A small throttle valve screws into the side of an air cylinder. You have its housing, which guides the adjusting needle and seals against 0.7 MPa; 6,000 a year.

The datum is the cylinder's side face, depths inward. The hole has a 6.3 mm gland down to 1.5 mm, then an M6 x 0.75 thread to 9.2 mm. Below 9.2 mm an air passage crosses and must stay open. A 5 x 0.8 O-ring is available for the gland.

The needle has an M3 x 0.5 stem and a 3.56 mm collar with its own O-ring. It goes in from the inner end and moves 1.5 mm. At full opening the collar's outer shoulder must stop at 2.5 mm depth; when shut, the collar's inner end is at 6.9 mm. Outside, an M3 lock nut, 5.5 mm across flats, bears on the housing. It is set by hand, indoors.

Hexagon brass bar, 7 mm across flats, gives the spanner grip without milling. Both threads and the seal bore come from one chucking, so the needle runs true to the hole. Nickel plating finishes it.

The shank is 8 mm long, which ends 1.2 mm short of the crossing air passage. Under the hexagon a 5 mm neck, 1.5 mm long, holds the O-ring. The gap to the gland is 0.65 mm, so the 0.8 mm cord is squeezed by 19%. Air pushes the housing out with only 0.7 x π/4 x 6.3² = 22 N.

Inside, a 3.6 mm bore runs from the inner end up to a step at 2.5 mm depth. The collar meets that step, so the needle cannot be screwed right out. A 30° lead-in helps its O-ring enter. From the step outward, 4.9 mm of M3 thread carries the needle. The hexagon is 2.4 mm high, and its flat top takes the lock nut.

The model, in CadQuery:

```python
"""Needle housing. Origin under the hexagon, level with the cylinder's side face; Z points outward, so depths are negative."""

from math import radians, tan
import cadquery as cq

M3 = 3
M6 = 6
MOUTH = 0.5  # chamfer on the shank's inner end
VALVE_GLAND_L = 1.5
HEX_AF = 7
HEX_H = 2.4
HOUSING_L, HOUSING_NECK_D = 8, 5
HOUSING_BORE_D, HOUSING_BORE_L, HOUSING_LEAD, HOUSING_LEAD_ANGLE = 3.6, 5.5, 0.3, 30


def lead_length(step, angle):
    """Length of a seal's lead-in cone of that radial step."""
    return step / tan(radians(angle))


def revolved(*corners):
    """The round solid with that half section (radius, z)."""
    return cq.Workplane("XZ").polyline(corners).close().revolve(360, (0, 0, 0), (0, 1, 0))


def hexagon_bevel(across, z, way):
    """The 30 degree cut that takes off a hexagon's corners at its face z."""
    return revolved((across / 2, z), (across, z), (across, z + way * across / 2 * tan(radians(30))))


head = (
    cq.Workplane("XY")
    .transformed(rotate=(0, 0, 30))
    .polygon(6, HEX_AF, circumscribed=True)
    .extrude(HEX_H)
    .cut(hexagon_bevel(HEX_AF, HEX_H, -1))
)

shank = (
    cq.Workplane("XY")
    .circle(HOUSING_NECK_D / 2)
    .extrude(-VALVE_GLAND_L)
    .faces("<Z")
    .workplane()
    .circle(M6 / 2)
    .extrude(HOUSING_L - VALVE_GLAND_L)
    .faces("<Z")
    .edges()
    .chamfer(MOUTH)
)

r, step = HOUSING_BORE_D / 2, HOUSING_BORE_L - HOUSING_L
bore = revolved(
    (0, -HOUSING_L),
    (r + HOUSING_LEAD, -HOUSING_L),
    (r, lead_length(HOUSING_LEAD, HOUSING_LEAD_ANGLE) - HOUSING_L),
    (r, step),
    (0, step),
)

result = head.union(shank).faces(">Z").workplane().hole(M3).cut(bore)
```
